A linear axis in a dry indoor cell needs its middle opening closed against falling parts, between end blocks 645 mm apart. Each block offers a ledge 46 mm wide and 16 mm long, its top 80 mm above the axis's underside, with two M4 threads 18 mm either side of the middle and 8 mm from the block. Two carriage ribs run past at 1.45 m/s with their inner faces 61 mm apart, and the rubber wipers on their ends are 59.6 mm apart; between them the carriage reaches up to 60 mm and its ball nut to 62 mm, and a plate on the ribs passes overhead at 85 mm. The cover bears only its own weight, and 1,000 are needed a year.

The cover hangs free for 629 mm between its screws, so sag decides the section. A flat 2 mm strip would sag about 2 mm under its own weight. Turning both edges down to a depth of 7 mm cuts that to roughly 0.4 mm. The lips end 75 mm up, 15 mm above the carriage and 13 mm above its ball nut, and also make it harder for parts to fall in sideways.

That section is constant, so I extrude it in 6063-T6, saw it, drill four 4.5 mm holes and anodise it. The width is 59 mm, which leaves 1 mm to each moving rib and 0.3 mm to the rubber wipers on its ends. The length is 644.4 mm, so it drops between the blocks with 0.3 mm at each end. Its top lies at 82 mm. Button heads 2.2 mm high still pass under the plate.

The part in CadQuery (millimetres):

```python
"""X top cover, in its place on the axis: x from the outer face of the first end block, which is 20 thick, y from the middle, z up from the axis's underside."""

import cadquery as cq

CLEAR = {3: 3.4, 4: 4.5, 5: 5.5, 6: 6.6, 8: 9}

MOTOR_BLOCK_T = 20
TOP_WALL = 2
COVER_LIP = 7
COVER_PLAY = 0.3
SLOT_PLAY = 1  # each side of a carriage rib

h, length = 82, 645
rib_y, rib_w = 37.5, 14
cover_screw, cover_screw_y, ledge_l = 4, 18, 16

middle = MOTOR_BLOCK_T + length / 2
slot_in = rib_y - rib_w / 2 - SLOT_PLAY
lip = h - COVER_LIP
cover_l = length - 2 * COVER_PLAY

channel = (
    cq.Workplane("XY", origin=(middle, 0, lip))
    .box(cover_l, 2 * (slot_in - TOP_WALL), COVER_LIP - TOP_WALL, centered=(True, True, False))
    .edges("|X and >Z")
    .fillet(5 - TOP_WALL)
)

cover = (
    cq.Workplane("XY", origin=(middle, 0, lip))
    .box(cover_l, 2 * slot_in, COVER_LIP, centered=(True, True, False))
    .edges("|X and >Z")
    .fillet(5)
    .cut(channel)
    .faces("<Z")
    .edges("|X")
    .fillet(0.6)
    .faces(">Z")
    .workplane(origin=(middle, 0, h))
    .rarray(length - ledge_l, 2 * cover_screw_y, 2, 2)
    .hole(CLEAR[cover_screw])
)

result = cover
```
